On a beveling machine, two steel guides at right angles steer the plate. This part carries one end of both and lets them turn about a pivot, which is the origin here; x and y follow the guides' normals.

- Guide 1: back face on y = 20.5 mm, from x = -28.5 to 16.5; M5 screws at x = -20 and 6.
- Guide 2: back face on x = 21.5 mm, from y = 6.5 downward; M5 screws at y = -4 and -18.
- All four screws lie 44.5 mm from the machine's centre plane.
- Outside it stands a 6 mm side plate, its inner face 50.2 mm from that plane. The plate has an arch of 27.5 mm radius. On a 36.5 mm radius it has a through slot for an M8 x 20 lock screw at 15 degrees from x, under 3.6 mm of washers, and a groove 5.1 wide and 3.2 deep that covers 45 and 70 degrees. The part turns up to 30 degrees from y toward x and 15 degrees back; the slot, 8.6 mm wide, is long enough for that and opens into the groove.
- Nothing may reach within 35 mm of the centre plane, where cutters turn.
- Load: 500 N, 34 mm from the pivot. Lock screw tightened to 20 Nm.
- 1,500 a year.

The part is a turned disc with a boss, so pivot and clamping face come from one set-up. C45 holds the M8 and M5 threads without inserts. Milling then cuts the corner that seats the two guides.

The disc has a radius of 42.5 mm and is 11 mm thick, so its inner face stays 39 mm from the centre plane. The boss, 27.45 mm in radius and 5 mm high, turns in the arch with 0.05 mm of play and stays below the side plate's outer face.

The lock screw reaches 10.2 mm into the 11 mm thread and doesn't come out toward the cutters. At 20 Nm it clamps with about 12.5 kN. One face then holds 12.5 kN x 0.15 x 36.5 mm = 68 Nm, against a load of 17 Nm.

Two 5 mm pin holes at 45 and 70 degrees are blind, 7.5 mm deep. A 10 mm pin that stands 3 mm proud is shut in between hole and groove. But once the part has turned 13 degrees from y toward x, the pin at 45 degrees stands in the open slot, where only a press fit holds it. Both holes must therefore be reamed to 5 M7, which grips an m6 pin with at least 0.004 mm of interference. A second M8 hole stands at 105 degrees, and the boss has two marks. The one at 45 degrees shows the angle on the side plate's scale; the one at 90 degrees meets no line there.

CAD program (CadQuery, mm):

```python
"""Near mounting. z = 0 is the disc's inner face, 39 mm from the machine's centre plane; z points outward."""

from math import cos, radians, sin
import cadquery as cq


def polar(r, angle):
    return r * cos(radians(angle)), r * sin(radians(angle))


TICK_W = 0.6
TICK_DEPTH = 0.3
ARCH_R = 27.5
LOCK_R = 36.5
LOCK_ANGLE = 60
DOWEL_D = 5
DOWELS = (90, 115)
DOWEL_HOLE = 7.5
MOUNT_R = 42.5
MOUNT_T = 11
BOSS_R = ARCH_R - 0.05
BOSS_H = 5
PLAIN_SEAT = 20.5
PLAIN_FROM = -28.5
PLAIN_TO = 16.5
ROLLER_SEAT = 21.5
GUIDE_FROM = -6.5
PLAIN_SCREWS = (-20, 6)
GUIDE_SCREWS = (4, 18)
MOUNT_THREAD = 9.5


def vee_tick(length):
    """The groove of a 90 degree engraving point, along x under z = 0."""
    return (
        cq.Workplane("YZ")
        .polyline([(0, -TICK_DEPTH), (TICK_W, TICK_DEPTH), (-TICK_W, TICK_DEPTH)])
        .close()
        .extrude(length)
    )


boss = (
    cq.Workplane("XY", origin=(0, 0, MOUNT_T))
    .circle(BOSS_R)
    .extrude(BOSS_H)
    .faces(">Z")
    .edges()
    .chamfer(1)
)
waste = (
    cq.Workplane("XY")
    .polyline(
        [
            (PLAIN_FROM, 50),
            (PLAIN_FROM, PLAIN_SEAT),
            (PLAIN_TO, PLAIN_SEAT),
            (PLAIN_TO, -GUIDE_FROM),
            (ROLLER_SEAT, -GUIDE_FROM),
            (ROLLER_SEAT, -50),
            (-50, -50),
            (-50, 50),
        ]
    )
    .close()
    .extrude(MOUNT_T + BOSS_H)
)
body = (
    cq.Workplane("XY")
    .circle(MOUNT_R)
    .extrude(MOUNT_T)
    .faces("<Z or >Z")
    .edges()
    .chamfer(1)
    .union(boss)
    .cut(waste)
)

body = (
    body.copyWorkplane(cq.Workplane("XY", origin=(0, 0, MOUNT_T)))
    .polarArray(LOCK_R, LOCK_ANGLE - 45, 90, 2)
    .hole(8)
)
body = (
    body.copyWorkplane(cq.Workplane("XY", origin=(0, 0, MOUNT_T)))
    .pushPoints([polar(LOCK_R, angle - 45) for angle in DOWELS])
    .hole(DOWEL_D, DOWEL_HOLE)
)
body = (
    body.copyWorkplane(cq.Workplane("XZ", origin=(0, PLAIN_SEAT, MOUNT_T / 2)))
    .pushPoints([(x, 0) for x in PLAIN_SCREWS])
    .hole(5, MOUNT_THREAD)
)
body = (
    body.copyWorkplane(cq.Workplane("ZY", origin=(ROLLER_SEAT, 0, MOUNT_T / 2)))
    .pushPoints([(0, -y) for y in GUIDE_SCREWS])
    .hole(5, MOUNT_THREAD)
)

tick = vee_tick(BOSS_R - PLAIN_SEAT).translate((PLAIN_SEAT, 0, MOUNT_T + BOSS_H))
for angle in (45, 90):
    body = body.cut(tick.rotate((0, 0, 0), (0, 0, 1), angle))

result = body
```
